A slip clutch protects a robot's flipper drive. Its bronze wheel is squeezed between two steel cones: one on this hub, one on a sliding plate. Heights are from the wheel's middle.

- Wheel: a 10° cone in each side, 67.2 mm across at ±3 mm and 70 mm at ±11 mm.
- Shaft: 25 mm, with an 8 × 7 × 50 key, 4 mm of it sunk in the shaft, centred at +7.5 mm.
- Shaft bearings stand at −20 and +35 mm. Touch only their inner rings, up to 32 mm across.
- Sliding plate: +3 to +15 mm, 40.4 mm bore, two opposite tabs 7.6 mm wide reaching in to a 17.5 mm radius.
- Two disc springs, 41 mm bore, end at +23.5 mm; then a 9 mm lock nut, M40 × 1.5. They press with 7.3 kN.
- Torque 220 N m at slip, half of it through the plate; in grease.
- The nut must follow 2 mm of wear.
- Two a year.

Making the fixed cone part of the hub saves a joint that would carry 110 N m. It also lets cone, seat and thread be turned true to each other. C45 is hard enough to run against greased bronze.

The cone grows from 67.2 to 70 mm over 8 mm of length, with a 4 mm rim behind it. Next come a 39.96 mm seat for plate and springs, a 3 mm relief groove, and the thread from +21 to +33 mm. It starts 2.5 mm below the nut, so the nut can follow the wear.

Two slots, 8 mm wide and 2.8 mm deep, run in from the nut's end for the tabs. They lie a quarter turn from the keyway, which keeps 4.7 mm of wall under them. The key bears on 42 × 3 mm of hub: 17.6 kN / 126 mm² = 140 MPa. Noses of 31 mm touch the bearings; the keyway breaks through their thin walls.

The part in CadQuery (millimetres):

```python
"""Clutch hub."""

import math
import cadquery as cq

LEAD_IN = 0.5
SLIP_FIT = 0.04
HUB_BEARING = (40, 52, 7)  # 6808
SHAFT_BEARING = (25, 47, 12)  # 6005
CLUTCH_KEY = (8, 7, 50, 4)
KEY_TOP_PLAY = 0.3
SLEEVE_D = HUB_BEARING[0]
LOCK_NUT_T = 9
RELIEF_D = 37.6
RELIEF_W = 3
SHAFT_D = SHAFT_BEARING[0]
WHEEL_W = 22
CLUTCH_D, CONE_ANGLE, CONE_Z, CONE_T, CLUTCH_NOSE_D = 70, 10, 3, 12, 31
CONE_SMALL_D = CLUTCH_D - (WHEEL_W - 2 * CONE_Z) * math.tan(math.radians(CONE_ANGLE))
CLUTCH_SLOT_W, CLUTCH_SLOT_DEPTH, CLUTCH_WEAR = 8, 2.8, 1
DISC_SPRING_H = 4.25
CLUTCH_NUT_Z = CONE_Z + CONE_T + 2 * DISC_SPRING_H
CLUTCH_THREAD_Z0, CLUTCH_THREAD_Z1 = CLUTCH_NUT_Z - 2 * CLUTCH_WEAR - 0.5, CLUTCH_NUT_Z + LOCK_NUT_T + 0.5
CASE_FLOOR = -20
CASE_FACE = 35


def keyway_top(key, shaft_d):
    return shaft_d / 2 - key[3] + key[1] + KEY_TOP_PLAY


def keyway(key, shaft_d, z0, z1):
    return cq.Workplane("XY", origin=(0, 0, z0)).box(
        keyway_top(key, shaft_d), key[0], z1 - z0, centered=(False, True, False)
    )


def clutch_slot():
    length = 2 * (CASE_FACE - CONE_Z + CLUTCH_WEAR) + CLUTCH_SLOT_W
    return (
        cq.Workplane("XZ", origin=(0, CLUTCH_SLOT_DEPTH - SLEEVE_D / 2, CASE_FACE))
        .slot2D(length, CLUTCH_SLOT_W, 90)
        .extrude(CLUTCH_SLOT_DEPTH)
    )


seat_d = SLEEVE_D - SLIP_FIT
profile = [
    # nose and cone with its rim
    (SHAFT_D / 2 + LEAD_IN, CASE_FLOOR),
    (CLUTCH_NOSE_D / 2, CASE_FLOOR),
    (CLUTCH_NOSE_D / 2, -CONE_Z - CONE_T),
    (CLUTCH_D / 2, -CONE_Z - CONE_T),
    (CLUTCH_D / 2, -WHEEL_W / 2),
    (CONE_SMALL_D / 2, -CONE_Z),
    # seat, relief and thread
    (seat_d / 2, -CONE_Z),
    (seat_d / 2, CLUTCH_THREAD_Z0 - RELIEF_W),
    (RELIEF_D / 2, CLUTCH_THREAD_Z0 - RELIEF_W),
    (RELIEF_D / 2, CLUTCH_THREAD_Z0),
    (seat_d / 2, CLUTCH_THREAD_Z0),
    (seat_d / 2, CLUTCH_THREAD_Z1 - 2 * LEAD_IN),
    (seat_d / 2 - 2 * LEAD_IN, CLUTCH_THREAD_Z1),
    (CLUTCH_NOSE_D / 2, CLUTCH_THREAD_Z1),
    (CLUTCH_NOSE_D / 2, CASE_FACE),
    # bore
    (SHAFT_D / 2 + LEAD_IN, CASE_FACE),
    (SHAFT_D / 2, CASE_FACE - LEAD_IN),
    (SHAFT_D / 2, CASE_FLOOR + LEAD_IN),
]
slot = clutch_slot()
hub = (
    cq.Workplane("XZ")
    .polyline(profile)
    .close()
    .revolve(360, (0, 0, 0), (0, 1, 0))
    .cut(keyway(CLUTCH_KEY, SHAFT_D, CASE_FLOOR, CASE_FACE))
    .cut(slot)
    .cut(slot.mirror("XZ"))
)

result = hub
```
